- Carries the rubber gripping pad of a robot finger. Users swap it, so it should come off with one tool.
- Datum: the phalanx's inner pivot, x away from the work, y up.
- Seat on the phalanx: flat at y 6.5, from x −5.5 to 12.1, 14 mm wide. It has an M4 thread at x 6.4 and two 2.5 mm dowels at x 9.8, ±4.6 across, standing 3 mm proud.
- Pad: 22 wide, 37.5 tall from y 6.5 up, 1.5 thick, upper corners R3. Its gripping face must lie at x −7.4.
- Load: 235 N away from the work, anywhere on the pad, including its top edge.
- Dry indoor use. Make 3,000 a year.

The pad's place fixes the front face at x −5.9. Behind it I put a 4.8 mm blade of the pad's outline, thin enough to reach between parts. A 14 mm wide holder slopes from the seat up to y 21.5 and backs the blade, so only the top 22.5 mm stands free. A load on the top edge bends it with 235 × 22.5 = 5.3 N m, or 63 MPa over 22 × 4.8 mm. 6061-T6 carries that easily.

One M4 cap screw holds the tip, its head 4 mm above the seat in an 8 mm counterbore that is open upwards for the key. The dowels fit 2.52 mm holes, 3.5 mm deep, and set the angle, so the tip goes back in the same place.

It is milled from bar. The back edges are rounded by 1 mm and the holder's root by 2 mm, where the bending is.

The part in FreeCAD (millimetres):

```python
"""Fingertip."""

import math

import FreeCAD as App
import Part
from FreeCAD import Vector

SLIP = 0.02  # reamed this much over the dowels, so that the tip goes on by hand
CLEARANCE = {2: 2.2, 2.5: 2.7, 3: 3.4, 4: 4.5, 5: 5.5}
PAD_OFFSET = 7.4
EDGE_R = 1
PHALANX_T = 14
SEAT_Y = 6.5
SEAT_BACK = 12.1
TIP_SCREW_X = 6.4
TIP_SINK_D = 8
TIP_SEAT = 4
TIP_DOWELS, TIP_DOWEL_D, TIP_DOWEL_HOLE = [(9.8, -4.6), (9.8, 4.6)], 2.5, 3.5
PAD_W, PAD_L, PAD_T, PAD_R, BLADE_T = 22, 37.5, 1.5, 3, 4.8
HOLDER_FRONT_Y, HOLDER_BACK_Y, HOLDER_R, HOLDER_BLEND = 21.5, 14.2, 3, 2
BLADE_X = PAD_T - PAD_OFFSET


def pad_outline():
    """Seen along X: up the finger and across it."""
    def at(y, z):
        return Vector(BLADE_X, y, z)

    side, end = PAD_W / 2, SEAT_Y + PAD_L
    y, z = end - PAD_R, side - PAD_R
    bulge = PAD_R * math.sqrt(0.5)
    edges = [
        Part.LineSegment(at(SEAT_Y, -side), at(y, -side)),
        Part.Arc(at(y, -side), at(y + bulge, -z - bulge), at(end, -z)),
        Part.LineSegment(at(end, -z), at(end, z)),
        Part.Arc(at(end, z), at(y + bulge, z + bulge), at(y, side)),
        Part.LineSegment(at(y, side), at(SEAT_Y, side)),
        Part.LineSegment(at(SEAT_Y, side), at(SEAT_Y, -side)),
    ]
    return Part.Face(Part.Wire([e.toShape() for e in edges]))


def fingertip_skin():
    back = BLADE_X + BLADE_T
    outline = [(back, SEAT_Y), (SEAT_BACK, SEAT_Y), (SEAT_BACK, HOLDER_BACK_Y), (back, HOLDER_FRONT_Y), (back, SEAT_Y)]
    profile = Part.Face(Part.makePolygon([Vector(x, y, -PHALANX_T / 2) for x, y in outline]))
    holder = profile.extrude(Vector(0, 0, PHALANX_T))
    corner = Vector(SEAT_BACK, HOLDER_BACK_Y, 0)
    holder = holder.makeFillet(HOLDER_R, [e for e in holder.Edges if e.CenterOfMass.distanceToPoint(corner) < 0.01])
    holder = holder.makeFillet(EDGE_R, [
        e for e in holder.Edges
        if abs(e.CenterOfMass.z) > 1 and e.CenterOfMass.x > back + 1 and e.CenterOfMass.y > SEAT_Y + 1
    ])

    blade = pad_outline().extrude(Vector(BLADE_T, 0, 0))
    skin = holder.fuse(blade).removeSplitter()

    def on_back(shape):
        return [e for e in shape.Edges if abs(e.CenterOfMass.x - back) < 0.01 and e.CenterOfMass.y > SEAT_Y + 1]

    def is_root(e):
        return abs(e.CenterOfMass.z) < PAD_W / 2 - 1 and e.CenterOfMass.y < PAD_L

    skin = skin.makeFillet(HOLDER_BLEND, [e for e in on_back(skin) if is_root(e)])
    return skin.makeFillet(EDGE_R, [e for e in on_back(skin) if not is_root(e)])


up = Vector(0, 1, 0)
tip = fingertip_skin()
holes = [
    Part.makeCylinder(TIP_SINK_D / 2, PAD_L, Vector(TIP_SCREW_X, SEAT_Y + TIP_SEAT, 0), up),
    Part.makeCylinder(CLEARANCE[4] / 2, 2 * TIP_SEAT, Vector(TIP_SCREW_X, SEAT_Y, 0), up),
]
for x, z in TIP_DOWELS:
    holes.append(Part.makeCylinder((TIP_DOWEL_D + SLIP) / 2, TIP_DOWEL_HOLE, Vector(x, SEAT_Y, z), up))
for hole in holes:
    tip = tip.cut(hole)

result = tip.removeSplitter()
Part.show(result)
```
